We need the bulkhead that closes the rear of a drone's plastic body and carries its petrol engine. 100 a year.

Datum is the crank axis, y left, z up, in mm.
- Body, inside: flat top at z 70.8, curved bottom at -143.8, half width 153.8 at z -35.
- Two rails, 16 wide and 10 high, end on its front at (±120, 65.8), tops against the body; two longerons at (±112, -111.9). Each takes an M5 screw.
- Engine mounts, M6: (±62, 0), (0, ±54).
- Regulator in front: M4, 78 x 58 about (6, 0). Ignition unit behind: M4, 28 x 22 about (-58, 32), with a 12 gland at its centre.
- Fuel fittings: 10 at (124, -73) and (-112, -95); 16 at (-112, -55).
- Button: 12 at (-104, 27).
- Grommets for 12 holes in a 3 panel: (-104, -7), (108, 27).

Cooling air leaves low down; the inlets total 1,040 mm². The engine weighs 3.1 kg, 180 behind, at 3 g; thrust is 160 N. Expect heat and petrol.

The engine's 91 N at 180 mm makes 16 N m. Over the 178 mm between rails and longerons that is 92 N a pair, or 46 N a screw, so four M5 screws are ample. Thrust presses the web against the bars' ends.

The grommets set the web at 3 mm. The thin body also needs a face to bond to, so I add a rim 15 mm deep overall with a 2 mm wall, leaving 0.1 mm for glue. That rim is closed all round and curved below, which a press brake can't fold. I pocket the part from 6061 plate instead, which also stands the heat and fuel. The rim is cut away at each rail, because the rail's top lies against the body.

Two slots of 60 x 18 mm, low on either side, give 2,020 mm² for the air, nearly twice the inlets. All other holes are round and are drilled in a jig, so the units on both faces line up with their threads.

CAD program (CadQuery, mm):

```python
"""Firewall. x is the brief's y, and y its z with the crank axis at 785; z runs forward from the rear face."""

import math
import cadquery as cq

BOND = 0.1
SEAM = 0.3
WING_BOLT_Y = 120
POD_MID, POD_WALL, POD_DRAFT = 750, 1.2, 1.5  # fuel-proof polyester sheet
DECK_Z = 857
DECK_SHOULDER = 20
POD = (155, 640, 4.5)  # at the firewall: half width, underside, exponent
BUTTON = (-104, 812)
AIR_OUTLET = ((45, 694), (60, 18))
FIREWALL_T, FIREWALL_RIM = 3, (2, 15)  # its web, and the wall and depth of the rim that the shell laps on
FLOOR_Z = 665
FLOOR_T = 3
FLOOR_HALF = 117
RAIL = (16, 10)
LONGERON = 10  # square, along both edges of the floor; with the wing rails they tie the firewall to the frames and the wing
REGULATOR = ((90, 70, 34), (6, 785))  # size, and y, z on the firewall
CRANK_Z = 785
ISOLATORS = ((-62, 0), (0, -54), (0, 54), (62, 0))
IGNITION = ((40, 34, 26), (-58, 817))
FIREWALL_WAYS, GROMMET = {"generator": (-104, 778), "servo": (108, 812)}, (12, 8)  # y, z; hole and bore
FUEL_FILTER, FUEL_PORTS = (-112, 730), {"fill": (124, 712), "vent": (-112, 690)}  # y, z on the firewall
RAIL_Z = DECK_Z - POD_WALL - RAIL[1]  # its underside
FLOOR_TOP = FLOOR_Z + FLOOR_T
LONGERON_Y, LONGERON_Z = FLOOR_HALF - LONGERON / 2, FLOOR_TOP + BOND + LONGERON / 2


def arch(sketch, fine, ways, steps=16):
    """A spline at even steps along these points (y, z), leaving and arriving in the two directions given."""
    run = [0]
    for a, b in zip(fine, fine[1:]):
        run.append(run[-1] + math.dist(a, b))
    inner = []
    for k in range(1, steps):
        s = run[-1] * k / steps
        i = sum(r <= s for r in run) - 1
        t = (s - run[i]) / (run[i + 1] - run[i])
        inner.append(tuple(a + (b - a) * t for a, b in zip(fine[i], fine[i + 1])))
    ways = [cq.Vector(*w).normalized() * (run[-1] / steps) for w in ways]
    return sketch.moveTo(*fine[0]).spline(
        [*inner, fine[-1]], tangents=[(w.x, w.y) for w in ways], parameters=list(range(steps + 1)), scale=False, includeCurrent=True)


def superellipse(n):
    """Half a unit superellipse, from (1, 0) over (0, 1) to (-1, 0)."""
    turns = [k * math.pi / 400 for k in range(1, 400)]
    return [(1, 0), *((math.copysign(abs(math.cos(t)) ** (2 / n), math.cos(t)), math.sin(t) ** (2 / n)) for t in turns), (-1, 0)]


def grid(dx, dy):
    return [(i * dx / 2, j * dy / 2) for i in (-1, 1) for j in (-1, 1)]


RAIL_PLACES, LONGERON_PLACES = ([(s * y, z) for s in (-1, 1)] for y, z in ((WING_BOLT_Y, RAIL_Z + RAIL[1] / 2), (LONGERON_Y, LONGERON_Z)))


def frame_block(base, depth, inset=POD_WALL + BOND):
    """The room inside hull and deck, from height base: x is the product's y, y its z."""
    half, bottom, n = POD[0] - inset, POD[1] + inset - POD_MID, POD[2]
    slope = math.tan(math.radians(POD_DRAFT))
    lean = slope * abs(bottom)
    hull = [((half - lean * r) * c, POD_MID + bottom * r) for c, r in superellipse(n)]
    top = DECK_Z - inset
    top_half = half - slope * (top - POD_MID)
    return (
        arch(cq.Workplane("XY", origin=(0, 0, base)), hull, [(-lean, bottom), (-lean, -bottom)])
        .lineTo(-top_half, top)
        .lineTo(top_half, top)
        .close()
        .extrude(depth)
        .edges("|Z and >Y")
        .fillet(DECK_SHOULDER - inset)
    )


def case_screws(size):
    """The tapped holes in the base of a unit on the firewall."""
    return grid(size[0] - 12, size[1] - 12)


ISOLATOR_PLACES = [(y, CRANK_Z + z) for y, z in ISOLATORS]
REGULATOR_SCREWS, IGNITION_SCREWS = ([(y + dy, z + dz) for dy, dz in case_screws(size)] for size, (y, z) in (REGULATOR, IGNITION))
FIREWALL_HOLES = [
    (4.5, REGULATOR_SCREWS + IGNITION_SCREWS), (5.5, RAIL_PLACES + LONGERON_PLACES), (6.6, ISOLATOR_PLACES), (10.2, list(FUEL_PORTS.values())),
    (GROMMET[0], list(FIREWALL_WAYS.values())), (12.2, [BUTTON, IGNITION[1]]), (16.2, [FUEL_FILTER])]


def firewall_pocket():
    pocket = frame_block(FIREWALL_T, FIREWALL_RIM[1], POD_WALL + BOND + FIREWALL_RIM[0])
    rails = (
        cq.Workplane("XY", origin=(0, 0, FIREWALL_T))
        .pushPoints(RAIL_PLACES)
        .rect(RAIL[0] + 2 * SEAM, RAIL[1] + 2 * SEAM)
        .extrude(FIREWALL_RIM[1])
    )
    return pocket.union(rails)


def air_outlets():
    (y, z), size = AIR_OUTLET
    return cq.Workplane("XY").pushPoints([(-y, z), (y, z)]).slot2D(*size).extrude(FIREWALL_T)


def make_firewall():
    """A bulkhead with a rim, which is bonded inside hull and deck; it is screwed to the ends of both wing rails and both longerons."""
    wall = frame_block(0, FIREWALL_RIM[1]).cut(firewall_pocket()).cut(air_outlets())
    for d, places in FIREWALL_HOLES:
        wall = wall.cut(cq.Workplane("XY").pushPoints(places).circle(d / 2).extrude(FIREWALL_T))
    return wall


result = make_firewall()
```
